The utility brings its own electricity meters, and we don't know where their screw holes will be. Design an upright rail to mount them on; three stand side by side, 202 apart. Each lies on a 5 mm insulating board with sheet steel behind it. Heights are from the rail's lower fixing point: the upper one is at 240, and both have holes for 4.8 mm screws with heads 4 high. Meter screws, also 4.8, start at 31 and at 121, and need at least 70 of room upward from each, where the utility drills board and sheet to suit. A terminal block below ends at −53 and the board ends at 315. A meter's flat back must not rest on screw heads. The compartment is dry; the load is the meters' weight. 900 a year.

Unknown hole positions call for slots, and a flat-backed meter needs a step to stand on. A shallow channel gives both. It is 1.5 mm galvanised sheet, punched and folded, 49.5 wide and 298 long; the zinc is enough in a dry compartment, so it isn't painted.

The web lies on the board. Its flanges point forward and stand 13 above it, so a meter rests on their edges and the 4 mm screw heads lie well below. They also keep the long slotted strip straight.

Two 5.5 slots run from 31 to 106 and from 121 to 196. Each gives a 4.8 screw 75 of room. A bridge of 9.5 is left between them, so the web isn't cut into two long strips. Round 5.5 holes at 0 and 240 fix the rail at both ends, outside the slots.

It reaches from −35 to 263, which keeps it 18 above the terminal block and on the board.

The model, in OpenSCAD:

```openscad
// Meter rail. z is the height above the floor that the cabinet stands on: the brief's lower fixing point lies at z = 1445.
// y runs back from the cabinet's front, and the board's face lies at y = 216.

$fn = 96;

SKIN = 1.5;
TAPPING_HOLE = 5.5;
METER_RAIL_SCREWS_Z = [1445, 1685];
BOARD_Y = 216;
METER_SLOTS_Z = [1476, 1566];  // the foot of each slot, where a meter's screw starts

SLOT_WIDTH = 5.5;
SLOT_TRAVEL = 75;
WIDTH = 48 + SKIN;          // over the outside of the flanges
DEPTH = 14 + SKIN / 2;      // from the flange edges to the board
eps = 0.01;

low = METER_RAIL_SCREWS_Z[0];
high = METER_RAIL_SCREWS_Z[1];

// A block between two y levels, with its two upper corners rounded.
module rounded_top(width, bottom, top, radius) {
    hull() {
        for (side = [-1, 1])
            translate([side * (width / 2 - radius), top - radius])
                circle(r = radius);
        translate([-width / 2, bottom])
            square([width, top - radius - bottom]);
    }
}

// The section of the folded sheet; the inside radius is one thickness.
module channel() {
    difference() {
        rounded_top(WIDTH, BOARD_Y - DEPTH, BOARD_Y, 2 * SKIN);
        rounded_top(WIDTH - 2 * SKIN, BOARD_Y - DEPTH - eps, BOARD_Y - SKIN, SKIN);
    }
}

module slot(d, start, end) {
    hull()
        for (z = [start, end])
            translate([0, z])
                circle(d = d);
}

// Cuts an x, z sketch through the web of the rail.
module through_web() {
    translate([0, BOARD_Y + eps, 0])
        rotate([90, 0, 0])
            linear_extrude(height = SKIN + 2 * eps)
                children();
}

difference() {
    translate([0, 0, low - 35])
        linear_extrude(height = high + 23 - (low - 35))
            channel();

    through_web()
        for (z = METER_RAIL_SCREWS_Z)
            translate([0, z])
                circle(d = TAPPING_HOLE);

    through_web()
        for (start = METER_SLOTS_Z)
            slot(SLOT_WIDTH, start, start + SLOT_TRAVEL);
}
```
